Please design the straight member between the shoulder and elbow of a robot arm. It sits between two metal end rings whose shoulders are 233 mm apart and 85 mm in outside diameter; the outside should run flush.

From each shoulder a plug 79.84 mm in diameter reaches 20 mm into your part. In each plug, 15 mm from the shoulder, a 3 mm pin stands out to radius 40.9. The two pins are in line and must keep the joint axes at the two ends parallel within 0.1°.

Worst load is 350 N·m, in bending or in torsion. The arm must be light and stiff. A cable bundle of 4 mm runs through the middle. Indoor workshop, splashes. Quantity: 6,000 a year.

A plain tube is the lightest answer to bending and torsion together, and 6063 is stocked as extruded tube. I saw it to 233 mm, face it and bore the ends.

The wall is 3 mm. Each end is bored to 80 mm for 21 mm, which leaves 2.5 mm of wall and a 0.08 mm gap round the plug for adhesive. At that thinnest ring 350 N·m gives 27 MPa in bending, far below yield. In torsion the bond carries 1.7 MPa over its 20 mm lap.

One keyway is broached through the whole length, 3.05 mm wide with its floor at radius 41.1. Both pins run in the same slot, so the angle doesn't depend on two set-ups. With both plugs centred, the 0.05 mm of play at radius 40 allows 0.07° between the ends. But until the adhesive sets, each plug can also lie 0.08 mm off centre; if the two lie opposite ways, that makes 2 × (0.08 + 0.025) / 40, or 0.30°. So the pins alone miss the 0.1° by 0.2°, and serve only to set the angle roughly. I have the tube bonded in a jig that holds the two end rings in line, and their angle to each other within 0.05°, until the adhesive has set. That is half of what is allowed, and the pins' 0.07° of play leaves the jig free to set it. Under the keyway 1.4 mm of wall remains. The tube is anodised.

The part in OpenSCAD (millimetres):

```openscad
// Upper tube.

$fn = 180;

UPPER_ARM = 425;
UPPER_SIDE = 138;
LEAD_IN = 0.5;
LARGE_SEAM_BAND = 13;
SLIDE_RING = 1;
LARGE_END = -62;
LARGE_FACE = LARGE_END - SLIDE_RING - LARGE_SEAM_BAND;
LARGE_PORT = UPPER_SIDE + LARGE_FACE;
UPPER_TUBE_D = 85;
UPPER_TUBE_WALL = 3;
LAP = 20;
// a pin in each end ring's plug runs in the tube's one keyway; it sets the angle roughly, and the bonding jig sets it finely
TUBE_KEY_WIDE = 3.05;
TUBE_KEY_DEEP = 1.1;
UPPER_FLARE_LENGTH = 34;
UPPER_TUBE_LENGTH = UPPER_ARM - 2 * (LARGE_PORT + UPPER_FLARE_LENGTH);
eps = 0.01;

function tube_seat(d, wall) = d - 2 * wall + 1;

module tube_outline(d, wall, length) {
    r = d / 2;
    bore = r - wall;
    seat = tube_seat(d, wall) / 2;
    deep = LAP + 1;
    polygon([
        [seat, LEAD_IN], [seat + LEAD_IN, 0],
        [r, 0], [r, length],
        [seat + LEAD_IN, length], [seat, length - LEAD_IN],
        [seat, length - deep], [bore, length - deep - 1],
        [bore, deep + 1], [seat, deep]
    ]);
}

module tube(d, wall, length) {
    difference() {
        rotate_extrude() tube_outline(d, wall, length);
        translate([0, -TUBE_KEY_WIDE / 2, -eps])
            cube([tube_seat(d, wall) / 2 + TUBE_KEY_DEEP, TUBE_KEY_WIDE, length + 2 * eps]);
    }
}

tube(UPPER_TUBE_D, UPPER_TUBE_WALL, UPPER_TUBE_LENGTH);
```
